- The fixed upright axle on which a welding machine's arm swings by hand, 90° each way.
- Datum: the upper face of the column's top plate, 6 mm thick, with a 20.3 mm centre hole and four M8 screws from below on a 64 mm circle.
- Bearing 6007 (35 × 62 × 14) stands from 15 to 29 mm up. A brake drum, 25 mm bore, follows to 60 mm, and bearing 6205 (25 × 52 × 15) to 75 mm. A thin M20 × 1.5 nut, 10 mm high, clamps the stack.
- The drum passes its torque through a 5 × 5 × 20 key centred at 42.5 mm.
- A 6 mm dowel at 37 mm radius, midway between two screws, stops the swing.
- Room: 88 mm diameter up to 13 mm; nothing above 94 mm.
- Loads: 95 N m of tilting, 33 N m at the drum.
- 100 a year; indoor workshop, dust.

Every seat must share one axis, so the pivot is turned from a single bar of C45 and blackened.

The bottom flange is 86 mm across and 12 mm thick. That fits the room and gives the M8 screws up to 12 mm of thread. A 20 mm spigot, 3 mm deep, centres it in the plate. A 42 mm shoulder at 15 mm carries the lower bearing's inner ring.

The diameters then only step down, 35, 25 and 20 mm, so everything goes on from above and one nut clamps it. The seats are 0.01 mm over size for a light press. The 25 mm seat stops 1 mm short of the upper ring's top, so the nut bears on the ring; a relief groove there ends the thread.

Tilting puts 95 / 0.0455 = 2.1 kN on the upper bearing. At the step to 25 mm that makes 81 500 / 1534 = 53 N/mm², far below the steel's yield. The key seat is 3 mm deep, and the dowel's hole is reamed through the flange.

The model, in FreeCAD:

```python
"""Pivot."""

import math
import FreeCAD as App
import Part
from FreeCAD import Vector

LEAD_IN = 0.5
SEAT_FIT = 0.01  # k6 under a bearing's inner ring
FLANGE_D, FLANGE_T, PIVOT_PCD, PIVOT_PILOT = 86, 12, 64, 20
LOWER_D = 35
LOWER_W = 14
LOWER_LAND = 42
LOWER_BEARING = 15
PIVOT_D = 25
SWIVEL_BEARING_W = 15
UPPER_BEARING = 60
DRUM_RIM = 21
DRUM_HUB = 3
DRUM_KEY_L = 20
DRUM_Z = LOWER_BEARING + LOWER_W
PIVOT_NUT = UPPER_BEARING + SWIVEL_BEARING_W
PIVOT_THREAD = 20
PIVOT_TOP = 88
SPIGOT_H = 3
STOP_R = 37
STOP_AT = 45
STOP_D = 6
LOCK_Z = DRUM_Z + DRUM_HUB + DRUM_RIM / 2
KEY = 5
KEY_SINK = 3


def polar(r, angle):
    return r * math.cos(math.radians(angle)), r * math.sin(math.radians(angle))


def turn(points):
    """Revolves (radius, z) points about Z."""
    corners = [Vector(r, 0, z) for r, z in points]
    face = Part.Face(Part.makePolygon(corners + corners[:1]))
    return face.revolve(Vector(0, 0, 0), Vector(0, 0, 1), 360)


def rod_outline(d, z0, z1, edge=LEAD_IN):
    return [(d / 2 - edge, z0), (d / 2, z0 + edge), (d / 2, z1 - edge), (d / 2 - edge, z1)]


def solid_of(outside):
    """The half section between an outside line, listed upward, and the axis."""
    return outside + [(0, outside[-1][1]), (0, outside[0][1])]


def ring(bore, d, z0, z1):
    return [(bore / 2, z0), (d / 2, z0), (d / 2, z1), (bore / 2, z1)]


def keyseat(width, length, x, z):
    """A slot along Z, in the plane at x."""
    r = width / 2
    low, high = z - length / 2 + r, z + length / 2 - r
    a, b = Vector(x, -r, low), Vector(x, -r, high)
    c, d = Vector(x, r, high), Vector(x, r, low)
    return Part.Face(Part.Wire([
        Part.LineSegment(a, b).toShape(),
        Part.Arc(b, Vector(x, 0, high + r), c).toShape(),
        Part.LineSegment(c, d).toShape(),
        Part.Arc(d, Vector(x, 0, low - r), a).toShape(),
    ]))


PIVOT_BOLTS = [polar(PIVOT_PCD / 2, a) for a in range(0, 360, 90)]
PIVOT_BOLT_D = 8
PIVOT_OUTSIDE = [(PIVOT_PILOT / 2 - LEAD_IN, -SPIGOT_H), (PIVOT_PILOT / 2, LEAD_IN - SPIGOT_H), (PIVOT_PILOT / 2, 0), *rod_outline(FLANGE_D, 0, FLANGE_T),
                 (LOWER_LAND / 2, FLANGE_T), (LOWER_LAND / 2, LOWER_BEARING), ((LOWER_D + SEAT_FIT) / 2, LOWER_BEARING), *rod_outline(LOWER_D + SEAT_FIT, LOWER_BEARING, DRUM_Z - 0.5)[2:],
                 ((PIVOT_D + SEAT_FIT) / 2, DRUM_Z - 0.5), *rod_outline(PIVOT_D + SEAT_FIT, DRUM_Z, PIVOT_NUT - 1)[2:],
                 (PIVOT_THREAD / 2, PIVOT_NUT - 1), *rod_outline(PIVOT_THREAD, PIVOT_NUT, PIVOT_TOP, 1)[2:]]
PIVOT_RELIEF = ring(PIVOT_THREAD - 2.4, PIVOT_THREAD + 1, PIVOT_NUT - 1, PIVOT_NUT + 2.15)
STOP_HOLE_IN_PIVOT = [(0, 0), (STOP_D / 2, 0), (STOP_D / 2, FLANGE_T - LEAD_IN), (STOP_D / 2 + LEAD_IN, FLANGE_T), (0, FLANGE_T)]

part = turn(solid_of(PIVOT_OUTSIDE))
part = part.cut(turn(PIVOT_RELIEF))
for x, y in PIVOT_BOLTS:
    part = part.cut(Part.makeCylinder(PIVOT_BOLT_D / 2, FLANGE_T, Vector(x, y, 0)))
part = part.cut(turn(STOP_HOLE_IN_PIVOT).translated(Vector(*polar(STOP_R, STOP_AT), 0)))
part = part.cut(keyseat(KEY, DRUM_KEY_L, PIVOT_D / 2 - KEY_SINK, LOCK_Z).extrude(Vector(KEY, 0, 0)))

result = part.removeSplitter()
Part.show(result)
```
